This part sits on the end of a cap's spigot in an air cylinder. It seals the cap in the 50 mm barrel and is the piston's last stop, at up to 1650 N.

Zero is the cap's face on the barrel; measure toward the piston. Looking that way, x runs to the right and y up, and angles run counter-clockwise from x. The spigot is 49.96 mm across up to 3.5 mm, then a neck that grows from 46 to 46.8 mm and ends at 6 mm. The spigot is hollow: its 33 mm opening flares to 34.6 mm at the end. The piston's face must rest at 8.5 mm. Its 28 mm nose passes through the middle, inside a rubber ring up to 30 mm across.

A 2 mm air hole opens in the spigot's end at x 8.5, y 18.4, and must stay open. Two curved slots lie there on a 20.5 mm radius, 2.8 mm wide at the mouth: one from 78 to 126 degrees and 10 mm deep, one from 47 to 53 and 8 mm deep. The angles are to the centres of their round ends. Air must reach the piston's face while it rests. 10 bar, -20 to 70 °C; 20,000 a year.

Sealing and stopping can share one piece if the material is elastic yet tough, so it is injection moulded in TPU, as a shallow cup.

The cup's sleeve buttons over the dovetailed neck and stands on the pilot's shoulder. A bead of 50.8 mm on the sleeve is squeezed by 0.4 mm in the bore. The face is 2.5 mm thick, which puts the stop at 8.5 mm. Toward the piston the outside tapers to 47.6 mm, which gives the TPU room to bulge.

Six radial channels, 5 mm wide and 1 mm deep, let air under the resting piston. About 670 mm² is left to carry it: 1650 / 670 = 2.5 MPa. The bore is 34 mm.

One channel leads to a 3 mm hole over the cap's air hole. To keep the two in line, a curved tongue 2 mm high and 48 degrees long enters the long slot. It is too long for the short one, so the gasket seats only one way.

CAD program (OpenSCAD, mm):

```openscad
// Cushion gasket. z = 0 is the cap's face on the barrel, and the piston lies toward -z.

$fn = 180;
eps = 0.01;

BORE = 50;
EDGE = 0.3;
LEAD_IN = 0.5;
SPIGOT_H = 6;
PILOT_L = 3.5;
NECK_D = 46;  // the spigot's dovetailed end, which holds the gasket
NECK_UNDERCUT = 0.4;
NEEDLE_X = 8.5;
BYPASS_Y = 18.4;
SLOT_R = 20.5;  // the two curved slots in the spigot's end
SLOT_W = 2.8;
SLOT_DRAFT = 3;
KEY_SLOT = [78, 48];  // start, sweep
TONGUE_H = 2;  // clocks the gasket: it enters the key slot alone, neither the short slot nor the bypass
TONGUE_PLAY = 0.2;
SQUEEZE = 0.4;
LIP_RELIEF = 0.2;
GASKET_T = 2.5;
GASKET_BORE = 34;
GASKET_HOLE_D = 3;
BEAD_W = 2.4;
BEAD_CREST_W = 0.8;
BULGE_ROOM = 1.2;
BEAD_Z = -PILOT_L - BEAD_W / 2;
CHANNELS = 6;
CHANNEL_W = 5;
CHANNEL_DEPTH = 1;
STOP_H = SPIGOT_H + GASKET_T;

face = -STOP_H;
sleeve = BORE / 2;
neck = NECK_D / 2;
crest = neck + NECK_UNDERCUT;

// The curved, drafted tongue that sits in a slot in the spigot's end.
// Its root sinks into the gasket by eps.
module tongue(start, sweep, depth, width) {
    root = width / 2 + eps * tan(SLOT_DRAFT);
    tip = width / 2 - depth * tan(SLOT_DRAFT);

    translate([0, 0, -SPIGOT_H]) {
        rotate([0, 0, start])
            rotate_extrude(angle = sweep)
                polygon([
                    [SLOT_R - root, -eps], [SLOT_R + root, -eps],
                    [SLOT_R + tip, depth], [SLOT_R - tip, depth]
                ]);
        for (end = [start, start + sweep])
            rotate([0, 0, end])
                translate([SLOT_R, 0, -eps])
                    cylinder(r1 = root, r2 = tip, h = depth + eps);
    }
}

// The sealing ring, with the spigot's dovetail in its inside
module ring() {
    rotate_extrude()
        polygon([
            [GASKET_BORE / 2, face],
            [sleeve - BULGE_ROOM, face],
            [sleeve - EDGE, BEAD_Z - BEAD_W / 2],
            [sleeve + SQUEEZE, BEAD_Z - BEAD_CREST_W / 2],
            [sleeve + SQUEEZE, BEAD_Z + BEAD_CREST_W / 2],
            [sleeve - LIP_RELIEF, -PILOT_L],
            [neck + EDGE, -PILOT_L],
            [neck, -PILOT_L - EDGE],
            [neck, -PILOT_L - LEAD_IN],
            [crest, LEAD_IN - SPIGOT_H],
            [crest - LEAD_IN, -SPIGOT_H],
            [GASKET_BORE / 2, -SPIGOT_H]
        ]);
}

union() {
    difference() {
        ring();

        // Channels let air under the resting piston; one of them leads to the bypass
        for (i = [0 : CHANNELS - 1])
            rotate([0, 0, atan2(BYPASS_Y, NEEDLE_X) + i * 360 / CHANNELS])
                translate([BORE / 4, -CHANNEL_W / 2, face - eps])
                    cube([BORE / 2, CHANNEL_W, CHANNEL_DEPTH + eps]);

        translate([NEEDLE_X, BYPASS_Y, face - eps])
            cylinder(d = GASKET_HOLE_D, h = GASKET_T + 2 * eps);
    }
    tongue(KEY_SLOT[0], KEY_SLOT[1], TONGUE_H, SLOT_W - TONGUE_PLAY);
}
```
